Where a small network plug enters its metal cage, the gap between them leaks radio noise. This part bridges the gap on all sides. Millimetres: y from the tip, z from the underside, x from the centreline.
- It sits on a neck of the plug, 13.25 wide, from z 0.15 to 8.40, with edges rounded about 0.5.
- A step at y 39 and a pip on top at y 41.8, 1.5 wide on the centreline, keep it from sliding.
- The plug's full size is 13.55 x 8.55; the cage slides over it from the tip.
- The plug's head begins at y 47.5.
- Underneath, a latch window must stay open: 6 wide at y 41.7, widening to 8.4 at y 47.2.
- It goes on the closed plug from above, by hand, and must survive repeated plugging.
- 200,000 a year.

To go on from above, the collar must spread over the neck and close underneath. I make it a band 2.5 mm wide over the top and sides, with a lip under each edge. Each lip starts at x 4.15, clear of the window, so each side spreads 2.5 mm. In 0.08 mm strip that is 1.5 x 193,000 x 0.08 x 2.5/8.3² = 840 MPa. Twice the thickness would double it, so thin, hard spring stainless 301 it is, from a progressive die.

Twelve fingers, each 1.9 mm wide, reach back from the band: four on top, three on each side and one on each lip. They rise to about 0.7 mm outside the plug's faces and turn in at the end, so the cage rides up them without catching. Pressing one in by 0.1 mm costs about 160 MPa. They end at y 46.8, short of the head.

Where the plug lies against the cage's wall, a finger is pressed flush with the plug's face, 0.7 mm in. As drawn, it can't take that. After about 0.5 mm its end strikes the neck, and flush, the strip has only 0.07 mm of height left in which to undo its 12° bend: 193,000 x 0.04 x 0.21²/(2 x 0.07), or over 2,000 MPa. Full-hard 301 yields at about 965 MPa and extra hard at about 1,275 MPa, so either takes a set. The fingers must be redrawn: one even curve of 9 mm radius from y 42.2 to y 46, which rises the same 0.8 mm, with the end only rounded over until it lies along the cage. Pressed flat, that costs 193,000 x 0.04/9 = 860 MPa, which full-hard strip bears.

The part in CadQuery (millimetres):

```python
"""EMI spring collar."""

import cadquery as cq


class SFP:  # SFF-8432 module
    wide = 13.55
    face = (0, 8.55)


SHELL_R = 0.5
NECK_DEEP = 0.15


class EMI:
    t = 0.08
    r = SHELL_R
    band_y = (39.2, 41.7)
    lip_x = 4.15
    finger = [(41, 0), (42.2, 0), (46, 0.8), (46.8, 0.7)]
    wide = 1.9
    top = (-4.5, -2, 2, 4.5)
    side = (-2.5, 0, 2.5)


def span(pair):
    return pair[1] - pair[0]


def mid(pair):
    return sum(pair) / 2


def both(x, y, z=0):
    return [(-x, y, z), (x, y, z)] if x else [(0, y, z)]


def inside(plug, top, depth):
    """The level that lies depth inside the outer face of the top or bottom shell."""
    return plug.face[top] + (-depth if top else depth)


def beside(points, distance):
    """The corners of a line that runs at a distance to the left of another."""
    points = [cq.Vector(*point) for point in points]
    runs = [b - a for a, b in zip(points, points[1:])]
    normals = [cq.Vector(-run.y, run.x).normalized() for run in runs]
    corners = [p + (m + n) * (distance / (1 + m.dot(n)))
               for p, m, n in zip(points, normals[:1] + normals, normals + normals[-1:])]
    return [(corner.x, corner.y) for corner in corners]


def block(grow, r):
    """A block with rounded corners, larger than the band's middle line by grow all round."""
    return (
        cq.Workplane("XY", origin=(0, mid(EMI.band_y), mid(EMI_Z)))
        .box(2 * (EMI_X + grow), span(EMI.band_y), span(EMI_Z) + 2 * grow)
        .edges("|Y").fillet(r)
    )


EMI_X, EMI_Z = SFP.wide / 2 - NECK_DEEP + EMI.t / 2, [inside(SFP, top, NECK_DEEP - EMI.t / 2) for top in (0, 1)]

# the band, open between its lips
gap = cq.Workplane("XY", origin=(0, mid(EMI.band_y), EMI_Z[0])).box(2 * EMI.lip_x, span(EMI.band_y), 2 * EMI.t)
collar = block(EMI.t / 2, EMI.r + EMI.t).cut(block(-EMI.t / 2, EMI.r)).cut(gap)

# fingers that press on all four sides of the cage's mouth
upper, lower = beside(EMI.finger, EMI.t / 2), beside(EMI.finger, -EMI.t / 2)
near = cq.selectors.NearestToPointSelector
finger = (
    cq.Workplane("YZ", origin=(-EMI.wide / 2, 0, 0))
    .polyline(lower + upper[::-1]).close()
    .extrude(EMI.wide)
    .edges(near((0, *upper[1])) + near((0, *lower[2]))).fillet(EMI.r)
    .edges(near((0, *lower[1])) + near((0, *upper[2]))).fillet(EMI.r + EMI.t)
)
places = [
    *[cq.Location((x, 0, EMI_Z[1])) for x in EMI.top],
    *[cq.Location(point, (0, 180, 0)) for point in both(EMI.lip_x + EMI.wide / 2, 0, EMI_Z[0])],
    *[cq.Location((side * EMI_X, 0, mid(EMI_Z) + z), (0, side * 90, 0)) for side in (-1, 1) for z in EMI.side],
]
for place in places:
    collar = collar.union(cq.Workplane(obj=finger.val().moved(place)))

result = collar
```
